Each of the two drive wheels of a light indoor robot needs a tread that grips smooth, dry floors. The wheel is polypropylene, with a groove of Ø21 mm and 3.5 mm wide between flanges of up to Ø22.4 mm. The axle should run about 13 mm above the floor, and the opening round the wheel passes no more than 27.3 mm. Each wheel carries up to 4.5 N, and the two together pass 60 mN m at stall. Both are fast on one axle, and now and then the pair swivels about the axle's middle: one wheel then rolls, and the other slips along its rolling direction as it pivots. The tread must go on by hand without adhesive. With two to a robot, 200,000 are needed a year.

Grip on a dry floor and easy stretching both point to natural rubber, pressed in a shut mould as a plain ring.

Its bore is 20 mm, so it sits on the 21 mm groove with 5 % of stretch. That holds it without adhesive, and the flanges keep it from walking off when the wheel slips and pivots. To go on, it has to pass the flange, a stretch of up to 12 %, which fingers manage.

As moulded it is 26 mm across. Stretched on, it grows to about 26.9 mm, which still passes the opening, if closely.

The width of 3.5 mm fills the groove. Both outer edges are rounded to 1.2 mm, leaving a narrow flat tread about 1 mm wide. The narrow contact lowers the resistance when the wheel pivots, and a rounded edge doesn't catch on joints in the floor.

The part in OpenSCAD (millimetres):

```openscad
// Tyre.

$fn = 96;

AXLE_Z = 13;
WHEEL_WIDTH = 5;
HUB_D = 21;
RIM_FLANGE = 0.75;
TYRE_STRETCH = 1;
SHOULDER_R = 1.2;

module tyre() {
    bore_r = (HUB_D - TYRE_STRETCH) / 2;
    width = WHEEL_WIDTH - 2 * RIM_FLANGE;

    translate([0, 0, RIM_FLANGE])
        rotate_extrude()
            intersection() {
                offset(r = SHOULDER_R) offset(delta = -SHOULDER_R)
                    square([AXLE_Z, width]);
                // only the outer corners are round
                translate([bore_r, -1])
                    square([AXLE_Z, width + 2]);
            }
}

tyre();
```
